The last gear in a small toy's drive turns the axle that carries the wheel.

Heights are from the gear's inner face, z 0:

- Axle: steel, 1.5 mm, with a straight knurl 1.58 mm over its ridges from z 0.1 to 1.6. The gear is pushed on by a hand press and must never slip. It goes on from the axle's inner end, outer face first, because the outer end has an equal knurl for the wheel, from z 3.2 to 6.0, which would cut up the bore.
- Driving pinion: 9 teeth, module 0.3, 20°, profile shift +0.4, centre distance 7.05 mm, z −0.3 to 1.0.
- The disc beside that pinion, 5.9 mm in radius about the same centre, ends at z −0.3.
- Housing lid: flat face at z 1.9. It takes the axle's outward thrust.
- Torque: 5.5 mN m climbing, 23 at stall, at about 425 rpm.
- Radial room: 6.25 mm.
- Quantity: 400,000 a year.

Grip on the axle is the hard part: 23 mN m at a radius of 0.75 mm is 31 N round the bore. A 1 mm disc alone would use only 0.9 mm of the knurl, so a 4 mm hub lengthens the gear to 1.8 mm.

The hub can only face the lid. On the other side the neighbouring disc comes within 1.2 mm of the axle's centre. Facing the lid, the hub also takes the thrust, with 0.1 mm of play.

The bore is 1.49 mm, held to −0.04 and +0.03, so the ridges always bite by at least 0.06 mm. Acetal takes that and slides well on the lid.

The bore's 0.2 mm lead-in is at the hub face, from z 1.6 to 1.8, because that face goes on first. The ridges, 0.09 mm wider than the bore, would otherwise meet a square edge there and could raise a burr on the face that runs on the lid. The lead-in opens to 1.77 mm, which clears them, and costs none of the knurl; at z 0 it would cost 0.1 mm.

The centre distance gives 47 teeth for the pair, so this gear has 38, with a shift of −0.4. Teeth, hub and bore are moulded in one half of the tool, which keeps them concentric. The five lightening holes are only 1.6 mm, to leave 2 mm of plastic round the bore.

The part in build123d (millimetres):

```python
"""Axle gear."""

import functools
from math import acos, cos, pi, radians, sin, tan
from build123d import *

MODULE = 0.3
GEAR_TEETH = 38
SHIFT = 0.4
BACKLASH = 0.06
GEAR_W = 1
PINION_W = 1.3
GEAR_HOLES, GEAR_HOLE_D, GEAR_HOLE_R = 5, 2.2, 3.4
LID_Z = 17.3
FAST_Z = 12.8
FINAL_Z = FAST_Z + 2 * PINION_W
END_PLAY = 0.1
AXLE_D = 1.5
TIGHT = 0.01


def slope(angle):
    return tan(radians(angle))


def post(x, y, z0, z1, d, draft=1.0):
    """A round post or core pin, d across at z1, that widens toward z0."""
    grown = d / 2 + abs(z1 - z0) * slope(draft)
    base = Plane((x, y, z0), z_dir=(0, 0, z1 - z0))
    return Solid.make_cone(grown, d / 2, abs(z1 - z0), base) if draft else Solid.make_cylinder(d / 2, abs(z1 - z0), base)


def teeth(count, shift):
    """An involute outline, 20 degrees, with a tooth on +x."""
    pitch, pressure = MODULE * count / 2, radians(20)
    base, tip, root = pitch * cos(pressure), pitch + MODULE * (min(shift, 0.3) + 1), pitch + MODULE * (shift - 1.25)
    involute = lambda r: tan(acos(min(base / r, 1))) - acos(min(base / r, 1))
    half = lambda r: (MODULE * (pi / 2 + 2 * shift * tan(pressure)) - BACKLASH / 2) / (2 * pitch) + involute(pitch) - involute(r)
    point = lambda r, turn: Vector(r * cos(turn), r * sin(turn))
    start, edges = max(base, root), []
    for k in range(count):
        turn, step = 2 * pi * k / count, 2 * pi / count
        for s in (-1, 1):
            edges.append(Edge.make_three_point_arc(*[point(r, turn + s * half(r)) for r in (start, (start + tip) / 2, tip)]))
            edges += [Edge.make_line(*[point(r, turn + s * half(start)) for r in (root, start)])] if start > root else []
        edges.append(Edge.make_line(point(tip, turn - half(tip)), point(tip, turn + half(tip))))
        edges.append(Edge.make_line(point(root, turn + half(start)), point(root, turn + step - half(start))))
    return Face(Wire(edges))


def bored(d, z0, z1, draft=0.0):
    """A bore with a lead-in at z0."""
    way = 0.2 if z1 > z0 else -0.2
    return post(0, 0, z0 - way, z1 + way, d, draft) + post(0, 0, z0 - way / 2, z0 + way, d, 35)


@functools.cache
def make_axle_gear():
    top = LID_Z - END_PLAY - FINAL_Z
    with BuildPart() as gear:
        extrude(teeth(GEAR_TEETH, -SHIFT), amount=GEAR_W, dir=(0, 0, 1))
        add(post(0, 0, GEAR_W, top, AXLE_D + 2.5))  # hub, which runs on the lid
        add(bored(AXLE_D - TIGHT, top, 0), mode=Mode.SUBTRACT)  # the hub face goes on the knurl first
        with PolarLocations(GEAR_HOLE_R + 0.2, GEAR_HOLES, 180):
            Hole(GEAR_HOLE_D / 2 - 0.3, GEAR_W)  # smaller, for the hub's grip
    return gear.part


result = make_axle_gear()
```
